Design the fixed gear that a robot's head climbs round when it nods. Datum: the tilt axis, and the outer face of the yoke cheek that the gear is mounted on, which is the one on the robot's own left.

The cheek has M3 threads 9.5 mm ahead of and behind the axis, 10 mm above and below it. A bearing flange, 18 mm across, stands 1.1 mm proud at the centre. The head's servo carries a pinion of module 1, 20 teeth, 20° pressure angle, between 0.2 and 6.2 mm from the cheek. The ratio must be 3:1. Measured from straight back and over the top, the pinion's axis travels from 97.5° to 148.5°, stops included. The head's own bracket passes 6.5 mm from the cheek.

Torque: 2 N·m in service, 5 N·m at worst. Greased, indoors. One per robot, 1,500 a year.

A 3:1 ratio on 20 teeth means 60, on a 30 mm pitch radius, so 5 N·m puts 5 / 0.03 = 167 N on a tooth. In C45, 4.76 mm thick, the pinion covers 4.56 mm of the width. With a form factor of 0.42 the tooth root sees 167 / (4.56 × 0.42) = 87 MPa.

Only part of the ring ever works. The teeth span 87° to 159°, about 10° beyond the pinion's travel at each end. Elsewhere the part is a plain disc of 28.5 mm radius, just under the tooth roots.

The blank is laser-cut, the teeth are hobbed, and the part is blackened. The teeth are 0.08 mm thinner than nominal, for backlash.

The 19 mm bore clears the bearing's flange. Four countersunk M3 screws lie flush, so the head's bracket passes 1.7 mm away.

CAD program (OpenSCAD, mm):

```openscad
// Tilt sector.

$fn = 180;

THICK_PLATE = 4.76;
CLEAR = 3.4;
SUNK_D = 6.8;
SIDES = [1, -1];

function corners(x, y) = [for (i = SIDES, j = SIDES) [i * x, j * y]];
function polar(radius, angle) = radius * [cos(angle), sin(angle)];

DISC_SCREWS = corners(9.5, 10);
MODULE = 1;
SECTOR_TEETH = 60;
BACKLASH = 0.08;
DISC_R = 28.5;
DISC_BORE = 19;
SECTOR_SPAN = [87, 159];
FLANK_STEPS = 8;
eps = 0.01;

// Involute teeth of 20 degrees; one points along x.
module gear_outline(teeth) {
    pitch = MODULE * teeth / 2;
    base = pitch * cos(20);
    tip = pitch + MODULE;
    root = pitch - 1.25 * MODULE;

    function involute(r) = tan(acos(base / r)) * 180 / PI - acos(base / r);
    function half(r) = (PI * MODULE / 2 - BACKLASH) / (2 * pitch) * 180 / PI
        + involute(pitch) - involute(max(r, base));

    rising = [for (i = [0 : FLANK_STEPS]) root + (tip - root) * i / FLANK_STEPS];
    falling = [for (i = [FLANK_STEPS : -1 : 0]) rising[i]];

    polygon([
        for (k = [0 : teeth - 1])
            let (mid = 360 * k / teeth)
                each concat(
                    [for (r = rising) polar(r, mid - half(r))],
                    [for (r = falling) polar(r, mid + half(r))]
                )
    ]);
}

module sector_blank() {
    difference() {
        union() {
            intersection() {
                gear_outline(SECTOR_TEETH);
                polygon([[0, 0], for (a = SECTOR_SPAN) polar(60, a)]);
            }
            circle(DISC_R);
        }
        circle(d = DISC_BORE);
    }
}

module countersunk_hole() {
    translate([0, 0, -eps])
        cylinder(h = THICK_PLATE + 2 * eps, d = CLEAR);
    translate([0, 0, THICK_PLATE - SUNK_D / 2])
        cylinder(h = SUNK_D / 2 + eps, r1 = 0, r2 = SUNK_D / 2 + eps);
}

difference() {
    linear_extrude(THICK_PLATE)
        sector_blank();
    for (p = DISC_SCREWS)
        translate(p)
            countersunk_hole();
}
```
